Two gas springs help to lift a robot's arm, one on each side. This part crosses the arm and gives both a pivot.

All positions are from the arm's mid-plane. The arm is a tube 40 mm wide with a 12.1 mm hole through both side walls. Loose spacer sleeves, also of 12.1 mm bore, fill the gap from the tube to each spring. The springs' eyes are 8 mm wide with an 8.1 mm bore, centred 66 mm out, and each pushes with 250 N across the part's length. The eyes must swing freely as the arm moves, stay on under knocks, and come off with plain spanners when a spring is worn. It works in rain and dirt. We need 120 a year.

It is a beam held by the tube and loaded at both ends. The moment at the tube's face is 250 N x (66 - 20) mm = 11.5 Nm, and a 12 mm bar then sees 68 MPa. That is low for 7075-T6, which is much lighter than steel. Bright 12 mm bar also fits the hole as it comes, so only the ends are turned.

The full diameter ends 61.8 mm out, 0.2 mm before the eye. An 8 mm journal follows, 8.4 mm long, so the 8 mm eye has side play and can't be clamped. Last comes an M6 end, 8 mm long. A washer and dome nut tighten against the journal's step and leave the spring free to swing. Medium thread locker keeps the nuts on under knocks.

Plain spanners couldn't take both springs off a rod that is round all along: once one nut is off, nothing holds the bar while the other is undone. So the rod has two opposite flats at each end, 10 mm across and 10 mm long, milled on the full diameter next to the journal. With the first eye and its sleeve off, a 10 mm spanner holds the rod there. The moment at the flats' inner end is 250 N x (66 - 51.8) mm = 3.6 Nm, and the thinner section sees 24 MPa, so the tube's face stays the most loaded place.

Both ends are alike, so the rod goes in either way round. It is 156.4 mm long.

The part in build123d (millimetres):

```python
"""Strut rod. Crosses the upper arm and carries both gas springs."""

from build123d import *

STRUT_X = 66
STRUT_PIN = 8
STRUT_EYE = 8
STRUT_ROD = 12
ROD_SPANNER, ROD_FLATS = 10, 10  # across the flats, and their length


def half_section(*corners):
    """The face that revolves about Z, through (radius, z); a third number chamfers that corner."""
    points = []
    for k, corner in enumerate(corners):
        here = Vector(corner[0], 0, corner[1])
        beside = [Vector(c[0], 0, c[1]) for c in (corners[k - 1], corners[(k + 1) % len(corners)])]
        points += [here + (p - here).normalized() * corner[2] for p in beside] if corner[2:] else [here]
    return Face(Wire.make_polygon(points))


def strut_end(z):
    """From a gas spring's inner face: its journal and an M6 end."""
    end = z + STRUT_EYE + 0.4
    return (STRUT_PIN / 2, z), (STRUT_PIN / 2, end, 0.2), (3, end), (3, end + 8, 0.6), (0, end + 8)


shoulder = STRUT_X - STRUT_EYE / 2 - 0.2
half = [(STRUT_ROD / 2, shoulder, 0.3), *strut_end(shoulder)]
with BuildPart() as cross:
    revolve(half_section(*((r, -z, *c) for r, z, *c in reversed(half)), *half))
    with Locations(*((x * (ROD_SPANNER + STRUT_ROD) / 2, 0, z * shoulder) for x in (1, -1) for z in (1, -1))):  # spanner flats; the cuts pass clear of the journals
        Box(STRUT_ROD, STRUT_ROD, 2 * ROD_FLATS, mode=Mode.SUBTRACT)

result = cross.part
```
